A coil spring loads the slipping clutch in a toy slew gearbox. Its upper end needs a seat that turns with the shaft and fixes the spring's length, because that length sets the slip torque.
- Shaft: 2 mm, knurled, above a 3 mm shoulder. Heights count from this shoulder.
- Spring: 5.4 mm inside, 6.8 mm outside; its upper end must lie at 2.6 mm. It pushes up with 12.5 N, and with 14 N while the clutch slips.
- The gearbox lid is at 5.1 mm, and a post in it comes within 7.3 mm of the axis.
- Workers press it on by hand tool and do not measure.
- 50,000 a year, greased.

Nobody measures at assembly, so the collar itself has to set the length. Its lower end stops on the shaft's shoulder, and the underside of its flange then lies 2.6 mm higher, where the spring must end.

Below the flange a spigot of 5 mm centres the spring with 0.2 mm to spare all round; a 0.3 mm chamfer leads it into the coil. The flange is 7.6 mm across, so it covers the whole wire. It is 2.2 mm thick and ends 0.3 mm under the lid.

The spring tries to push the collar off. Its bore grips over 4.5 mm, above a 0.3 mm lead-in, and is 2 per cent tight, which in acetal presses on the shaft with about 34 MPa. With a friction of 0.2 it holds 34 × 0.2 × π × 2 × 4.5 = 192 N when new. That leaves plenty for creep against 14 N. It is round and small, and is moulded in one shot without slides.

CAD program (CadQuery, mm):

```python
"""Clutch collar."""

import cadquery as cq

PRESS = 0.02  # interference of acetal on a knurled steel shaft, as a share of its diameter: 47 MPa round the bore
SHAFT_D = 2
COLLAR_T = 2.2
COLLAR_D = 7.6
COLLAR_SPIGOT = 2.6
DOG_SLEEVE_D = 5


def tight(d):
    """The bore of an acetal hub that is pressed on a shaft of d."""
    return d * (1 - PRESS)


def turned(*corners):
    """Revolves the section (radius, z) about z."""
    return cq.Workplane("XZ").polyline(corners).close().revolve(360, (0, 0, 0), (0, 1, 0))


def bore(d, mouth, end):
    """A bore up along z with a lead-in at its mouth."""
    r = d / 2
    return turned((0, mouth), (r + 0.17, mouth), (r, mouth + 0.3), (r, end), (0, end))


def make_clutch_collar():
    """Pressed down on the upper shoulder of the slew shaft, which sets the length of the spring. z = 0 is the underside of the flange, 2.6 above that shoulder."""
    r = DOG_SLEEVE_D / 2
    collar = turned(
        (0, -COLLAR_SPIGOT),
        (r - 0.3, -COLLAR_SPIGOT),
        (r, 0.3 - COLLAR_SPIGOT),
        (r, 0),
        (COLLAR_D / 2, 0),
        (COLLAR_D / 2, COLLAR_T),
        (0, COLLAR_T),
    )
    return collar.cut(bore(tight(SHAFT_D), -COLLAR_SPIGOT, COLLAR_T))


result = make_clutch_collar()
```
